Inside a winder's controller, wire looms have to cross above a power supply 40 mm high and a heat sink 50 mm high without touching them. Posts hold them up.

- Two places, one part for both. Heights are from the tray's upper side; the cover is 107 mm up.
- Looms of 6 to 7.5 mm run level, at heights of 57 and 81 mm. A post carries one or both.
- They are held by ordinary cable ties, up to 4.8 mm wide and 1.5 mm thick, which must not slip down.
- The tray is 1 mm sheet. Two M3 × 6 screws, 12 mm apart, come up through it from below, and nobody can hold a nut inside.
- Load: the looms' weight and a tug during wiring.
- 1,000 a year; wire insulation must not be cut.

A folded strip is enough for a few wires. I use 1.5 mm DC01, 24 mm wide, laser-cut, bent once into a 16 mm foot and a 90 mm upright, then tumbled and zinced. Tumbling takes the laser's burr off the edges that wires touch, and the upper corners are rounded to 3 mm.

At 57 and 81 mm there is a pair of slots, each 6 × 2 mm, with a 5 mm bridge between them. A tie goes in through one slot, round the bridge and out through the other, so it cannot slide down the post. Even a loom at the lower height would pass 3 mm above the 50 mm heat sink, and the post's top stays 17 mm below the cover.

The foot has two 4.2 mm holes for M3 clinch nuts. The screws from below find their threads without anyone reaching in.

CAD program (OpenSCAD, mm):

```openscad
// Loom post.

$fn = 96;
eps = 0.01;

CLINCH_3 = 4.2;  // hole
POST = [16, 24, 90];  // foot, wide, high
POST_T = 1.5;
POST_R = 3;  // top corners
POST_FEET = circle_of(12, 2, 90, [-10, 0]);
POST_TIES = [57, 81];
TIE_SLOT = [6, 2];
TIE_BRIDGE = 7;

function polar(r, angle, about = [0, 0]) = about + r * [cos(angle), sin(angle)];

function circle_of(d, count, start = 45, about = [0, 0]) =
    [for (k = [0 : count - 1]) polar(d / 2, start + k * 360 / count, about)];

// Section of bent sheet: outer faces on the axes, inside radius t.
module folded(foot, high, t) {
    steps = $fn / 4;
    centre = [-2 * t, 2 * t];
    polygon(concat(
        [[-foot, 0]],
        [for (k = [0 : steps]) polar(2 * t, -90 + 90 * k / steps, centre)],
        [[0, high], [-t, high]],
        [for (k = [0 : steps]) polar(t, -90 * k / steps, centre)],
        [[-foot, t]]
    ));
}

module slots(size, spots) {
    for (p = spots)
        translate(p)
            hull()
                for (s = [-1, 1])
                    translate([s * (size[0] - size[1]) / 2, 0])
                        circle(d = size[1]);
}

// What a fillet takes off the two top corners of the upright.
module top_corners(wide, high, r) {
    for (side = [0, 1])
        mirror([side, 0])
            translate([wide / 2 - r, high - r])
                difference() {
                    square(r + eps);
                    circle(r);
                }
}

module pierce(spots, d, t) {
    for (p = spots)
        translate([p[0], p[1], -eps])
            cylinder(d = d, h = t + 2 * eps);
}

module loom_post() {
    foot = POST[0];
    wide = POST[1];
    high = POST[2];
    difference() {
        rotate([90, 0, 0])
            linear_extrude(wide, center = true)
                folded(foot, high, POST_T);
        translate([-POST_T - eps, 0, 0])
            rotate([90, 0, 90])
                linear_extrude(POST_T + 2 * eps) {
                    top_corners(wide, high, POST_R);
                    slots(TIE_SLOT, [for (z = POST_TIES) each circle_of(TIE_BRIDGE, 2, 90, [0, z])]);
                }
        pierce(POST_FEET, CLINCH_3, POST_T);
    }
}

loom_post();
```
